Between a driving gear and a brush's hollow core, this piece passes the torque on. There are two in a pool cleaner, 60,000 a year.

Datum: brush axis, at the core's outer end; depths run into the core.
- Gear: a hexagon 12 across flats with rounded corners, tapering 0.55° a side, from 10.4 outside the datum to 14.6 deep. A gate mark may stand up to 1 proud on its end. It slides in axially at assembly.
- Core: bore radius 21.4 at the mouth, whose edge has a 0.4 chamfer, narrowing by 0.55° a side.
- A 2.2 mm thread-forming screw crosses the core's wall 23.6 deep and must hold the piece in.
- A soft sleeve of radius 26 on the core ends at the datum and must not creep off.
- The side frame's boss ends 10.8 outside the datum.
- Torque: 0.3 N m at 133 rpm.
- The core must fill with water and empty through this end. Trapped air would upset the cleaner's trim.

The torque is small: at the screw it makes 0.3 / 0.021 = 14 N. What matters is that the brush runs true, so a long spigot enters the core. It reaches 29.6 mm deep, follows the core's taper with 0.15 mm of play, and carries a cross hole for the screw.

In the middle stands a closed socket, 12.2 mm across flats with the hexagon's taper and rounded corners. It is 1 mm deeper than the hexagon, so a gate mark doesn't hold the gear out. A chamfer at its mouth leads the gear in.

A 2.4 mm web joins socket and spigot. Six 7 mm holes in it let water in and air out. Outside the core, a rim of radius 26 mm covers the sleeve's end and keeps it from creeping off. The socket stops 0.4 mm short of the frame's boss.

I mould it in acetal, which slides well should it touch the frame, and which keeps its size in water.

The part in CadQuery (millimetres):

```python
"""Brush collar. z runs outward along the brush axis from the cleaner's middle; the datum, the core's outer end, is at z = 106.6 (BRUSH_OUT)."""

import math
import cadquery as cq

DRAFT = 1.0
CORE_DRAFT = 0.55
COVE, ROOT = 1.2, 0.8  # radii of inside corners between walls, and at the roots of ribs and bosses
HEX_AF = 12
HEX_X = 92
HEX_FLOOR = HEX_X - 1  # the collar's socket leaves room for the gate's vestige on the hexagon's end
SLEEVE_R = 26
BRUSH_OUT = 106.6
COLLAR_OUT = 117
CORE_R = 23.4
CROSS_X = 83
CROSS_PILOT = 1.75
FLOOD_HOLES = 6
FLOOD_D = 7
COLLAR_FLOOD_R = 13.6


def lean(height, angle=DRAFT):
    return abs(height) * math.tan(math.radians(angle))


def peg(at, way, d, length, draft=DRAFT):
    """A round peg or pin hole, d across at its start, that narrows along its way."""
    at, way = cq.Vector(*at), cq.Vector(*way)
    if draft:
        return cq.Solid.makeCone(d / 2, d / 2 - lean(length, draft), length, at, way)
    return cq.Solid.makeCylinder(d / 2, length, at, way)


def round_hexagon(across, z0, z1, r):
    """A hexagon drive that narrows from z0 to z1."""
    corners = 1 / math.cos(math.pi / 6)
    return (
        cq.Workplane("XY", origin=(0, 0, z1))
        .polygon(6, (across - 2 * lean(z1 - z0, CORE_DRAFT)) * corners)
        .workplane(offset=z0 - z1)
        .polygon(6, across * corners)
        .loft(ruled=True, combine=True)
        .edges()
        .filter(lambda e: e.BoundingBox().zlen > 1)
        .fillet(r)
    )


def core_r(z):
    return CORE_R - lean(BRUSH_OUT - z, CORE_DRAFT)


def spigot(z):
    return core_r(z) - 2.15


face, foot = BRUSH_OUT + 0.2, CROSS_X - 6

collar = (
    cq.Workplane("XZ")
    .polyline(
        [
            (0, HEX_FLOOR - 2.2),
            (8.6, HEX_FLOOR - 2.2),
            (8.9, face),
            (spigot(face) - 2.8, face),
            (spigot(foot) - 2.2, foot),
            (spigot(foot) - 0.5, foot),
            (spigot(foot), foot + 0.6),
            (spigot(face), face),
            (SLEEVE_R, face),
            (SLEEVE_R - 0.15, COLLAR_OUT - 1),
            (SLEEVE_R - 1.1, COLLAR_OUT),
            (SLEEVE_R - 2.4, COLLAR_OUT),
            (SLEEVE_R - 2.5, face + 2.4),
            (9, face + 2.4),
            (8.9, COLLAR_OUT),
            (0, COLLAR_OUT),
        ]
    )
    .close()
    .revolve(360, (0, 0, 0), (0, 1, 0))
)

# inside corners at both faces of the web
collar = (
    collar.edges("%CIRCLE")
    .filter(lambda e: face - 0.1 < e.Center().z < face + 2.5)
    .filter(lambda e: e.Center().z > face + 1 or e.radius() < spigot(face) - 1)
    .fillet(ROOT + 0.2)
)
collar = (
    collar.edges("%CIRCLE")
    .filter(lambda e: abs(e.Center().z - face) < 0.01 and abs(e.radius() - spigot(face)) < 0.01)
    .fillet(ROOT)  # the chamfer in the core's mouth clears it
)

flood_holes = (
    cq.Workplane("XY")
    .polarArray(COLLAR_FLOOD_R, 0, 360, FLOOD_HOLES)
    .eachpoint(lambda loc: peg((0, 0, face + 3), (0, 0, -1), FLOOD_D, 4).moved(loc))
)

collar = (
    collar.cut(round_hexagon(HEX_AF + 0.2, COLLAR_OUT, HEX_FLOOR, COVE))
    .cut(cq.Workplane(obj=peg((0, 0, COLLAR_OUT), (0, 0, -1), 14.6, 1.2, 45)))
    .cut(cq.Workplane(obj=peg((16, 0, CROSS_X), (1, 0, 0), CROSS_PILOT, 8, 0)))
    .cut(flood_holes)
)

result = collar
```
